This is the fastest ring of a pipette's three-ring counter: ten figures a turn, and one carry to the next ring each turn. Heights are from its underside, which rests on the ring below.

- It turns on a post, 10.0 mm in diameter at its top (height 4.1) and 10.08 mm at height 0.
- A 6.35 mm hexagon spindle on the axis drives it, and slides 10 mm through it.
- An acetal pinion stands 9.8 mm from the axis: 8 teeth, module 0.7, 20°, shift +0.35, tip radius 3.62 mm. All its teeth reach height 1.0, every second one 2.0. Turn it by 90° once a turn, and lock it otherwise.
- Two opposed acetal spring noses of 0.9 mm radius press inward at about 5 mm from the axis, between heights 6.1 and 10.1. They must click at every figure.

The bore around it is 17 mm. Torque stays under 40 N mm. We need 50,000 a year.

Four jobs share one small ring, so I stack them by height and mould it in one piece. PA6 runs well against the acetal pinion and spring.

At the bottom, two teeth of a twenty-tooth circle pass the pinion once a turn and move it by two of its eight teeth, which is 90°. From height 1.2 to 2.2 the drum, 7.4 mm in radius, is a plain track on which the long pinion teeth ride, so the pinion is locked. A notch between the two carry teeth frees it for the carry. The short teeth end 0.2 mm below the track.

Above that the drum has room for the figures, with ten moulded marks. A hub of 5 mm radius on top has ten V notches, 0.67 mm deep, for the spring noses.

The hexagon hole has 0.08 mm of play a side, so the spindle slides freely but turns the ring with little lag. The bore clears the post by 0.1 mm a side.

The model, in CadQuery:

```python
"""Tenths ring."""

from math import acos, cos, degrees, pi, radians, sin, tan
import cadquery as cq

DRAFT, DRAFT_ANGLE = 0.01, 0.57  # 1 in 100 on bores and walls
HEX_AF = 6.35
HEX_LEAD = 1.4
MODULE = 0.7
RING_TEETH = 20
SHIFT = 0.35
BACKLASH = 0.08
DRUM_R = 7.4
HUB_R = 6
TEETH_H = 1.2
CARRY_H = 1.2
LOCK_H = 1
BAND = 2.8
TICK = 2.3
RING_PITCH = CARRY_H + LOCK_H + BAND + TEETH_H
UNITS = 38.9
TENTHS = UNITS + RING_PITCH
POST_TOP = 49.2
POST_R = 5
CLICK = 51.2
CLICK_T = 4
CLICK_HUB_R = 5
DIGITS = 10


def polar(r, angle):
    return r * cos(radians(angle)), r * sin(radians(angle))


def tooth(count, shift, root, tip, z):
    """An involute tooth along X, at 20 degrees pressure angle."""
    base = MODULE * count / 2 * cos(radians(20))
    involute = lambda r: tan(acos(base / r)) - acos(base / r)
    half = (pi / 2 + 2 * shift * tan(radians(20)) - BACKLASH / MODULE) / count + involute(MODULE * count / 2)
    flank = [polar(r, degrees(half - involute(r))) for r in (base, (2 * base + tip) / 3, tip)]
    foot = polar(root - 0.2, degrees(half))
    other = [(x, -y) for x, y in flank]
    return (
        cq.Workplane("XY", origin=(0, 0, z))
        .moveTo(*foot)
        .lineTo(*flank[0])
        .threePointArc(flank[1], flank[2])
        .lineTo(*other[2])
        .threePointArc(other[1], other[0])
        .lineTo(foot[0], -foot[1])
        .close()
    )


drum_top, floor = CLICK - 0.1 - TENTHS, POST_TOP + 0.2 - TENTHS
step = 360 / RING_TEETH
waist = CARRY_H + LOCK_H
bore = POST_R + 0.1 + DRAFT * (POST_TOP - TENTHS)

ring = cq.Workplane("XY").circle(HUB_R).extrude(drum_top)
drum = cq.Workplane("XY", origin=(0, 0, CARRY_H)).circle(DRUM_R).extrude(drum_top - CARRY_H, taper=DRAFT_ANGLE)
ring = ring.union(drum)

# carry teeth, with the notch between them that frees the pinion
notch = (
    cq.Workplane("XY", origin=(0, 0, CARRY_H))
    .polyline([(0, 0), polar(8, step / 2), polar(8, step * 1.5)])
    .close()
    .extrude(LOCK_H)
    .cut(cq.Workplane("XY").circle(HUB_R).extrude(drum_top))
)
ring = ring.cut(notch)
cog = tooth(RING_TEETH, -SHIFT, HUB_R, DRUM_R - 0.02, 0.1).extrude(waist - 0.1)
for angle in (step / 2, step * 1.5):
    ring = ring.union(cog.rotate((0, 0, 0), (0, 0, 1), angle))

tick = TICK + 1
ticks = (
    cq.Workplane("XY", origin=(0, 0, drum_top - tick))
    .polarArray(DRUM_R, -90, 360, DIGITS)
    .rect(0.6, 0.5)
    .extrude(tick)
)
ring = ring.cut(ticks)
ring = ring.cut(cq.Workplane("XY").circle(bore).extrude(floor, taper=DRAFT_ANGLE))

# hub with a click notch for each figure
click = cq.Workplane("XY").polyline([(0, 0), polar(1.3, -50), polar(1.3, 50)]).close().extrude(CLICK_T + 0.1).val()
clicks = (
    cq.Workplane("XY", origin=(0, 0, drum_top))
    .polarArray(CLICK_HUB_R - 0.67, 90, 360, DIGITS)
    .eachpoint(lambda loc: click.moved(loc), useLocalCoordinates=True)
)
hub = cq.Workplane("XY", origin=(0, 0, drum_top)).circle(CLICK_HUB_R).extrude(CLICK_T + 0.1).cut(clicks)
ring = ring.union(hub)

# hexagon hole, widened at its lower end; the spindle comes in from above, tapered foot first
hexagon = cq.Workplane("XY").polygon(6, (HEX_AF + 0.16) / cos(pi / 6)).extrude(drum_top + 2 * CLICK_T)
funnel = (
    cq.Workplane("XZ")
    .polyline([(0, floor), (4.1, floor), (3.2, floor + HEX_LEAD), (0, floor + HEX_LEAD)])
    .close()
    .revolve(360, (0, 0, 0), (0, 1, 0))
)
result = ring.cut(hexagon).cut(funnel)
```
